Two lengthwise members stiffen the mower's sheet deck and tie its frame together. They are identical; 50 a year.

Measure from the centre of the trailing roller's leg. The leg, 31.75 mm square, is welded under the member at 0. The deck's top sheet, 2.5 mm thick, starts at 41 mm and carries on past the far end. A post of the same section stands on top at 715 mm, and a diagonal brace lands on top at about 425 mm. The member's outer side should be flush with the deck's, which is also the leg's outer side.

The mower weighs 44 kg, with its centre of mass near 346 mm. When it is lifted it hangs from the two posts. Count on double that for jolts. People grab these members to carry the mower.

Lifting is the worst case. The whole mower, 432 N, hangs 369 mm from the posts: 159 N m, or 80 N m for each member even if the diagonals did nothing. Square tube of 31.75 mm with a 2.5 mm wall and rounded corners has a section modulus of 2,490 mm³, so that is 32 MPa, and 64 with jolts. S235 is ample.

The same width as leg and post makes every joint flush on both sides. Only the front and rear walls of leg, post and diagonal meet the member's flat face, though. Their side walls lie over its rounded corners, 3.75 mm in radius, and the groove there must be filled with weld. The 2.5 mm wall equals the deck's sheet, so neither burns through before the other when they are welded.

The length is 752 mm. It starts flush with the leg's outer face and ends 5 mm past the post, room for a weld bead. There are no holes. The ends stay open, and because hands go there, their edges are chamfered 0.25 mm inside and out. It is painted with the mower's frame.

CAD program (CadQuery, mm):

```python
"""Deck rail, along z. Origin: the middle of its trailing end, 15.875 before the centre of the roller's leg."""

import cadquery as cq

CORNER = 1.5  # outer corner radius of a tube, in walls
EDGE_BREAK = 0.25  # chamfer on the cut edges that a hand meets, dressed at the bench
MOWER_TUBE = 31.75
MOWER_WALL = 2.5
MOWER_SPAN = (-2052, -1300)


def rounded_bar(width, radius, length):
    return cq.Workplane("XY").rect(width, width).extrude(length).edges("|Z").fillet(radius)


def mower_tube(length):
    outer = rounded_bar(MOWER_TUBE, CORNER * MOWER_WALL, length)
    bore = rounded_bar(MOWER_TUBE - 2 * MOWER_WALL, (CORNER - 1) * MOWER_WALL, length)
    return outer.cut(bore)


rail = mower_tube(MOWER_SPAN[1] - MOWER_SPAN[0]).faces("|Z").edges().chamfer(EDGE_BREAK)

result = rail
```
